- Top layer over the forward blocks of an underwater vehicle's float; it also ties their rows together.
- Under it: a flat bed of foam, 1,300 mm wide and 572 mm long. The foam ahead and behind stands 30 mm higher than this bed, and the top should run level with it.
- Four upright rods of 16 mm pass through, 400 mm each side of the middle, at 180.5 and 391.5 mm from the front edge. They end 38 mm above the bed.
- Each rod carries a disc 90 mm across and 6 mm thick, under a nut 19.6 mm high. They press down with 1.6 kN.
- Sea pressure of 100 bar.
- 12 a year.

The bed and the foam around it settle the outline, 1,300 × 572 × 30 mm. One board bonded over all the rows also bridges their joints.

The depth of the disc seats takes some thought. A rod ends 38 mm above the bed, and disc and nut need 25.6 mm of that, so the seat can lie at most 12.4 mm up. I sink it 20 mm, which leaves 10 mm of foam under the disc and the rod 2.4 mm proud of its nut.

The recesses are 96 mm across, 3 mm clear of the disc all round, and the rod holes are 25 mm. Each disc then presses on about 5,900 mm², or 0.27 MPa. Everything is routed from the top face. The foam's grade must be proved at 100 bar.

The model, in CadQuery:

```python
"""Foam fore lid, drawn at its place in the vehicle.

x = 0 is the middle, y runs aft from the front edge at -487, and z runs up from the bed at 1430.
"""

import cadquery as cq

BOX_H = 80
UPPER = 850  # underside of the upper frame
FOAM_SEAT = UPPER + BOX_H
SPINE_X = 400
CORE_W = 650
CORE_T = 150
CORE_H = 500
FOAM_TOP = 1460
NOSE_BACK = -487
RECESS_Y = (85, 545)
FOAM_RIB = 61
TIE_DISC = 90
TIE_SINK = 20
SIDES = {1: "Port", -1: "Starboard"}

FORE_BAY = (NOSE_BACK, RECESS_Y[0])
FORE_ROWS = (CORE_T, FOAM_RIB, CORE_T, FOAM_RIB, CORE_T)
CORE_TOP = FOAM_SEAT + CORE_H


def rows_of(bay, rows):
    """The middle and the thickness of each row of blocks or rib in a bay."""
    return [(bay[0] + sum(rows[:k]) + row / 2, row) for k, row in enumerate(rows)]


bay = FORE_BAY
rows = FORE_ROWS

spots = [(side * SPINE_X, y) for side in SIDES for y, row in rows_of(bay, rows) if row == FOAM_RIB]
lid = (
    cq.Workplane("XY", origin=(0, bay[0], CORE_TOP))
    .box(2 * CORE_W, bay[1] - bay[0], FOAM_TOP - CORE_TOP, centered=(True, False, False))
    .faces(">Z")
    .workplane(origin=(0, 0, FOAM_TOP))
    .pushPoints(spots)
    .cboreHole(25, TIE_DISC + 6, TIE_SINK)
)

result = lid
```
